This is the cutter of a lever-type cheese slicer, 50,000 a year. All distances run forward from its hinge axis.

A steel rod frame lies against one side, with M3 threads at 0 and 129 mm. The blade drops into a 2 mm slot in a steel deck whose surface is 8 mm above the axis. At 114 to 115 mm it comes to rest on the slot's front end, 10 mm below the deck, and the sharp edge must not touch there. It may enter the slot up to 0.5 mm off centre. Food meets the edge between 11 and 108 mm.

From 133 mm a plastic handle core is moulded round it, inside a tube of 14.8 mm bore; the hand presses at 170.5 mm. The worst load is 45 N there, against food at 51 mm. Somebody may also tug the handle lengthwise with 50 N. The blade is washed hot, touches food and has to last without replacement.

A strip 1.2 mm thick and 10 mm deep runs from 5 mm behind the axis to 175 mm. It is blade, lever and handle tang in one, with no joint between them to work loose.

The bending moment at the food is 45 × 119.5 = 5,380 Nmm. The bevelled section's modulus is about 14 mm³, which gives 384 MPa. Soft 420 stainless would be near its yield; hardened, it has ample reserve and keeps its edge. The blade is blanked with its holes, hardened, then ground.

Both flanks are ground at 18 degrees, a 36 degree edge, from 8 to 111 mm. That covers the food and leaves the hinge eye at full thickness. From 111 to 124 mm the bevels leave a 0.4 mm land. This blunt heel rests on the slot's end, and it still enters when 0.8 mm off centre.

The 3.4 mm holes at 0 and 129 mm clear M3 screws. Two more in the tang let the plastic flow through and lock against a tug.

The part in CadQuery (millimetres):

```python
"""Blade. Pivot at the origin, tang toward +x, edge toward -y."""

import math

import cadquery as cq

ARM_SPAN = 129
BLADE_T, HANDLE_AT = 1.2, 133
BLADE_H = 10
BEVEL_FROM, HEEL_FROM, HEEL_TO, BEVEL_ANGLE = 8, 111, 124, 18  # on both flanks
HEEL_LAND = 0.4  # the heel finds the slot by its bevels, cuts like a wire, and rests on this land
TAIL_L = 5  # behind the pivot
BLADE_CORNER, BLADE_HOLE = 4, 3.4  # clearance for M3
TANG_L, KEY_HOLES = 42, (11, 35)  # the handle's core flows through the holes
TANG_END = HANDLE_AT + TANG_L
BLADE_HOLES = [0, ARM_SPAN, *[HANDLE_AT + x for x in KEY_HOLES]]

blade = (
    cq.Workplane("XY", origin=(-TAIL_L, 0, 0))
    .box(TAIL_L + TANG_END, BLADE_H, BLADE_T, centered=(False, True, True))
    .edges("|Z")
    .fillet(BLADE_CORNER)
    .faces(">Z")
    .workplane(origin=(0, 0, 0))
    .pushPoints([(x, 0) for x in BLADE_HOLES])
    .hole(BLADE_HOLE)
)

bevel_w = BLADE_T / math.tan(math.radians(BEVEL_ANGLE))
for start, end, land in ((BEVEL_FROM, HEEL_FROM, 0), (HEEL_FROM, HEEL_TO, HEEL_LAND)):
    bevel = (
        cq.Workplane("YZ", origin=(start, 0, 0))
        .moveTo(-BLADE_H / 2, land / 2)
        .line(bevel_w, BLADE_T)
        .hLine(-bevel_w)
        .close()
        .extrude(end - start)
    )
    blade = blade.cut(bevel).cut(bevel.mirror("XY"))

result = blade
```
